Behind an android's soft face sits a hard one, and that's this part. Without its features the mask is 2.5 mm thick; its plain form comes as a surface.

Datum: the neck joint's centre; sizes are (sideways, up). Eight mask studs with 3.6 mm stems snap through 3.5 mm of wall at (±26, 114), (±28, 142), (±20, 42) and (±50, 41); each stands on an 11 mm pad of the mask. Seven 0.5 mm cords in 1.6 mm liners pull the mask, by 3 mm anchor stems that stand 2.5 mm out of its back, from (±14, 95) toward (±11, 108), (±44, 95) toward (±44, 108), (±31, 14) toward (±39, 25), and (0, 6) toward (0, 19), with up to 50 N.

The eyes are at (±33, 70), with lids of 14.7 mm radius. The head's deck is 26 mm up; two 2.9 mm tapping screws rise through it at ±28, 37 mm ahead. The upper teeth are glued on 7 mm up. The rear skull starts 12 mm behind. 30 a year.

A free-form shell with guides inside it can only be printed sensibly at 30 a year, so it's PA12, unpainted since the mask hides it.

The outside lies 2.6 mm under the face, which leaves the mask 0.1 mm to slide. The wall is 2 mm, and thicker only where something acts on it. At the studs, 14 mm bosses give the 3.5 mm of grip, with 4 mm holes and 11.4 mm recesses for the pads. Round a recess the boss is only 1.3 mm thick, less than the wall.

Each cord's anchor moves in a slot. At the slot's end a solid block holds the liner and turns it inward on a 6 mm radius, so the cord pulls along the skin and doesn't saw at an edge.

The eye windows are 38 mm square with rounded corners, clear of the lids all round. A 2 mm shelf carries the teeth. Two lugs, 7 mm thick, stand on the deck and take the screws from below, so the skull comes off without touching the eyes.

The model, in build123d:

```python
"""Skull front."""

import math
from functools import cache
from build123d import *

LEFT, RIGHT = 1, -1  # the robot faces -y, and its left is +x
SIDES = {LEFT: "left", RIGHT: "right"}
PILOT = {2.2: 1.7, 2.9: 2.3, 3.5: 2.8}  # for tapping screws in nylon
LINER_HOLE = 2
HEAD_DECK = 26
TEETH_Z = (7, -9)
SKULL_SPLIT = 12
SKULL_LUGS = (28, -37)
FACE_SKIN = 2.5
HEAD = [(-37, 12, -73, -46, 2), (-32, 22, -80, -16, 1.9), (-22, 37, -83, 30, 1.9), (-8, 51, -84, 54, 2), (10, 61, -85, 62, 2.15), (32, 67, -84, 72, 2.35), (55, 70, -83, 82, 2.6), (80, 70, -83, 88, 2.7),
        (105, 69, -82, 89, 2.5), (130, 64, -75, 83, 2.3), (152, 52, -59, 69, 2.1), (168, 35, -37, 48, 2), (177, 11, -8, 20, 2)]
HOLLOWS = [(24, 72, 15, 13, 12, -4), (0, 74, 9, 9, 9, -1)]
FACE_STEPS = (2.6, 5.2, 8, 11, 14, 17.5, 21.5, 26, 31, 37, 44, 52, 62, 74)  # degrees from the nose
FACE_ANGLES = (*range(100, 200, 20), *(270 - a for a in FACE_STEPS[::-1]), 270, *(270 + a for a in FACE_STEPS), *range(0, 100, 20))
MASK_STUDS = [(26, 114), (28, 142), (20, 42), (50, 41)]
PAD_D, PAD_T, PAD_PLAY, STUD_BOSS = 11, 3.5, 0.2, 14  # a stud's pad in the mask, which lies in a recess of the skull or jaw
STUD_FLANGE = (9, 1.4, 2.2)
STUD_D = 3.6
STUD_GRIP = 3.5
ANCHORS = {"inner brow": ((14, 95), (11, 108)), "outer brow": ((44, 95), (44, 108)), "smile": ((31, 14), (39, 25)), "frown": ((25, -11), (30, -18.5))}  # 17 mm of free skin lie between the last two
LIP_ANCHORS = {"upper lip": ((0, 6), (0, 19)), "lower lip": ((0, -6), (0, -19))}
ANCHOR_SLOT = 7
WIRE_HOLE = 1.2
GUIDE_R = 6
GUIDE_DEPTH = 4.6
GUIDE_W = 5
X, Y, Z = Vector(1, 0, 0), Vector(0, 1, 0), Vector(0, 0, 1)
CUT, KEEP = Mode.SUBTRACT, Mode.INTERSECT
UPRIGHT = (Align.CENTER, Align.CENTER, Align.MIN)


def seat(point, out=Z, ahead=None):
    """A place whose z points out of the work; its y points ahead."""
    return Plane(point, z_dir=out, x_dir=Vector(ahead).cross(Vector(out)) if ahead is not None else None).location


def spot(frame, *point):
    return (frame * Pos(*point)).position


def way(frame, direction):
    return spot(frame, *direction) - frame.position


def circle_of(pcd, count, start=45):
    return [Rot(0, 0, start + 360 * k / count) * Pos(pcd / 2, 0) for k in range(count)]


def both_halves(half):
    """An outline from its +x half."""
    return [*half, *((-x, y) for x, y in half[::-1] if x)]


def block(xs, ys, zs, mode=Mode.ADD):
    with Locations((min(xs), min(ys), min(zs))):
        Box(*(max(s) - min(s) for s in (xs, ys, zs)), align=Align.MIN, mode=mode)


def bosses(places, d, low, high, mode=Mode.ADD):
    with Locations(*(p * Pos(0, 0, low) for p in places)):
        Cylinder(d / 2, high - low, align=UPRIGHT, mode=mode)


def holes(places, d, depth, above=0):
    bosses(places, d, -depth, above, CUT)


def outline(points, radius=0, smooth=False):
    with BuildSketch(mode=Mode.PRIVATE) as sketch:
        with BuildLine():
            Spline(*points, periodic=True) if smooth else Polyline(*points, close=True)
        make_face()
        if radius:
            fillet(sketch.vertices(), radius)
    return sketch.sketch_local


VIEWS = {"front": (Plane.XZ, Y), "side": (Plane.YZ, X), "top": (Plane.XY, Z)}


def slab(view, points, low, high, mode=Mode.ADD, radius=0, smooth=False):
    """An outline seen from the "front" (x, z), the "side" (y, z) or the "top" (x, y), extruded from low to high."""
    plane, along = VIEWS[view]
    return extrude(Pos(along * low) * (plane * outline(points, radius, smooth)), high - low, dir=along, mode=mode)


def eased(rows, count):
    """Rows at even steps, on curves that pass through the given ones and never overshoot them."""
    steps = [math.hypot(b[0] - a[0], max(abs(v - u) for u, v in zip(a[1:], b[1:]))) for a, b in zip(rows, rows[1:])]
    rates = [[(v - u) / h for u, v in zip(a, b)] for a, b, h in zip(rows, rows[1:], steps)]
    slopes = [rates[0], *([2 * p * q / (p + q) if p * q > 0 else 0 for p, q in zip(a, b)] for a, b in zip(rates, rates[1:])), rates[-1]]
    out = []
    for i in range(count):
        s, k = i * sum(steps) / (count - 1), 0
        while k < len(steps) - 1 and s > steps[k]:
            s, k = s - steps[k], k + 1
        t, h = s / steps[k], steps[k]
        out.append([(1 + 2 * t) * (1 - t) ** 2 * a + t * (1 - t) ** 2 * h * p + t * t * (3 - 2 * t) * b + t * t * (t - 1) * h * q for a, b, p, q in zip(rows[k], rows[k + 1], slopes[k], slopes[k + 1])])
    return out


def ring(z, x0, x1, y0, y1, front, back=None, angles=tuple(52.5 + 15 * k for k in range(24))):
    """Points round a section; fullness 2 is an ellipse, 4 nearly square."""
    points = []
    for angle in angles:
        c, s = math.cos(math.radians(angle)), math.sin(math.radians(angle))
        n = front if s < 0 or back is None else back
        r = (abs(c) ** n + abs(s) ** n) ** (-1 / n)
        points.append(Vector((x0 + x1 + (x1 - x0) * r * c) / 2, (y0 + y1 + (y1 - y0) * r * s) / 2, z))
    return points


def inset(rings, wall, past=(0, 0)):
    """The same rings a wall further in; the first and the last run on past the ends."""
    out = []
    for k, points in enumerate(rings):
        below, above = rings[max(k - 1, 0)], rings[min(k + 1, len(rings) - 1)]
        up = sum((b - a for a, b in zip(below, above)), Vector()).normalized()
        shift = up * (-past[0] if k == 0 else past[1] if k == len(rings) - 1 else 0)
        axis = sum((a.cross(b) for a, b in zip(points, [*points[1:], points[0]])), Vector()).normalized()
        axis = Z if abs(axis.Z) > 0.99 else axis
        new = []
        for i, p in enumerate(points):
            along = points[(i + 1) % len(points)] - points[i - 1]
            flat, normal = along.cross(axis).normalized(), along.cross(above[i] - below[i]).normalized()
            new.append(p - flat * (wall / max(abs(flat.dot(normal)), 0.8 if shift.length and min(past) < 0 else 0.4)) + shift)
        out.append(new)
    return out


def section(points):
    """A closed outline of three splines; in a face they meet behind the cheeks."""
    n, edges = len(points), []
    meets = (0, 5, n - 6, n) if n == len(FACE_ANGLES) else (0, n // 3, 2 * n // 3, n)
    for first, last in zip(meets, meets[1:]):
        run = [points[k % n] for k in range(first, last + 1)]
        ends = [((points[(k + 1) % n] - points[k - 1]) * 8 - (points[(k + 2) % n] - points[k - 2])) / 12 for k in (first % n, last % n)]
        edges.append(Edge.make_spline(run, ends, parameters=list(range(len(run))), scale=False))
    return Wire(edges)


def sculpted(rings, creases=()):
    """A smooth body through rings, with a crease along those that are named."""
    wires = [section(r) for r in rings]
    if not creases:
        return Solid.make_loft(wires)
    ends = [0, *creases, len(rings) - 1]
    faces = [f for a, b in zip(ends, ends[1:]) for f in Shell.make_loft(wires[a:b + 1]).faces()]
    return Solid(Shell([*faces, Face(wires[0]), Face(wires[-1])])).fix()


def paired(points, axis=0):
    """Points and their mirror images."""
    return [*points, *(tuple(-v if k == axis else v for k, v in enumerate(p)) for p in points if p[axis])]


def relief(features, x, z):
    """How far the features stand out of the plain head at x and z."""
    return sum(rise * math.exp(-((x - at) / across) ** 2 - ((z - high) / (above if z > high else below)) ** 2) for x0, high, across, below, above, rise in features for at in {x0, -x0})


def head_rings(features, count, **how):
    rings = [ring(z, -half, half, face, back, full, 2.1, **how) for z, half, face, back, full in eased(HEAD, count)]
    return [[p - Y * relief(features, p.X, p.Z) * (p.Y < -30) for p in points] for points in rings]


@cache
def skull_form(depth):
    """The plain head, depth under the skin's surface."""
    return sculpted(inset(head_rings(HOLLOWS[:1], 16)[1:], depth, (0, -depth)))


def stud_seats(points):
    """On the flat faces of the mask's pads, looking into the head; each lies PAD_T behind the face where that recedes most."""
    depth = lambda x, z: max(on_face(*tuple(spot(Pos(x, z) * p))[:2]).Y for p in circle_of(STUD_FLANGE[0], 8)) + PAD_T
    return [seat((x, round(depth(x, z), 1), z), Y) for x, z in paired(points)]


def stud_sockets(points):
    holes(stud_seats(points), PAD_D + 2 * PAD_PLAY, 30)
    holes(stud_seats(points), STUD_D + 2 * PAD_PLAY, 0, STUD_GRIP + 3)


def lug_screws():
    return [seat((x, y, HEAD_DECK - 3), -Z) for x, y in paired([SKULL_LUGS])]


SKULL_OUT, SKULL_IN = FACE_SKIN + 0.1, FACE_SKIN + 2.1
PULLS = {**{f"{name} {SIDES[side]}": [(side * x, z) for x, z in points] for name, points in ANCHORS.items() for side in SIDES}, **LIP_ANCHORS}


@cache
def head_rows():
    return eased(HEAD, 400)


def on_face(x, z):
    """The point of the plain face at x and z."""
    _, half, face, back, full = min(head_rows(), key=lambda row: abs(row[0] - z))
    return Vector(x, (face + back) / 2 - (back - face) / 2 * (1 - abs(x / half) ** full) ** (1 / full), z)


def face_frame(at, toward):
    """On the plain face, z outward and y toward another point of it."""
    x, z = at
    out = (on_face(x + 3, z) - on_face(x - 3, z)).cross(on_face(x, z + 3) - on_face(x, z - 3)).normalized()
    along = on_face(*toward) - on_face(x, z)
    return seat(on_face(x, z), out, (along - out * along.dot(out)).normalized())


def pulls_on(jaw):
    return [(anchor, guide) for anchor, guide in PULLS.values() if (guide[1] < 0) == jaw]


def guide_mouth(anchor, guide):
    return face_frame(guide, anchor) * Pos(0, 0, -GUIDE_DEPTH)


def guide_blocks(jaw):
    """Left standing in the room behind the face."""
    with Locations(*(guide_mouth(*pull) * Pos(0, 0, -GUIDE_R) for pull in pulls_on(jaw))):
        Box(GUIDE_W, GUIDE_R + 3.5, 2 * GUIDE_R, align=(Align.CENTER, Align.MAX, Align.MIN), mode=CUT)


def cord_ways(jaw):
    """Each anchor's stem runs in a slot. At its end the liner is seated behind a mouth, and takes the cord inward round a quarter circle."""
    with BuildPart(mode=Mode.PRIVATE) as bend:
        with BuildSketch(Plane.XZ.offset(1)):
            Circle(LINER_HOLE / 2)
        revolve(axis=Axis((0, -1, -GUIDE_R), X), revolution_arc=100)
        bosses([seat((0, 0, 0), Y)], WIRE_HOLE, -1.2, 2)
    for anchor, guide in pulls_on(jaw):
        mouth = guide_mouth(anchor, guide)
        length = (on_face(*anchor) - on_face(*guide)).length + ANCHOR_SLOT / 2
        extrude(mouth * Pos(0, 0, -3.5) * outline(both_halves([(GUIDE_W / 2 - 0.5, 0), (ANCHOR_SLOT / 2, length / 2), (ANCHOR_SLOT / 2, length)]), 1), 9, dir=way(mouth, Z), mode=CUT)
        add(mouth * bend.part, mode=CUT)


x, y = SKULL_LUGS
with BuildPart(mode=Mode.PRIVATE) as room:
    add(skull_form(SKULL_IN))
    block((-24, 24), (-90, -64), (TEETH_Z[0] - 1, TEETH_Z[0] + 2), CUT)  # shelf for the teeth
    bosses(stud_seats(MASK_STUDS), STUD_BOSS, -30, STUD_GRIP, CUT)
    guide_blocks(False)
    for side in SIDES:
        block((side * (x - 4), side * (x + 4)), (-90, y + 4), (HEAD_DECK, HEAD_DECK + 7), CUT)
with BuildPart() as skull:
    add(skull_form(SKULL_OUT))
    add(room.part, mode=CUT)
    cord_ways(False)
    slab("side", [(-100, TEETH_Z[0]), (-56, TEETH_Z[0]), (-40, HEAD_DECK), (SKULL_SPLIT, HEAD_DECK), (SKULL_SPLIT, 190), (-100, 190)], -80, 80, KEEP)
    for side in SIDES:
        slab("front", [(side * x, z) for x, z in [(12, 50), (50, 50), (50, 88), (12, 88)]], -100, -45, CUT, 8)
    holes(lug_screws(), PILOT[2.9], 11)
    stud_sockets(MASK_STUDS)

result = skull.part
```
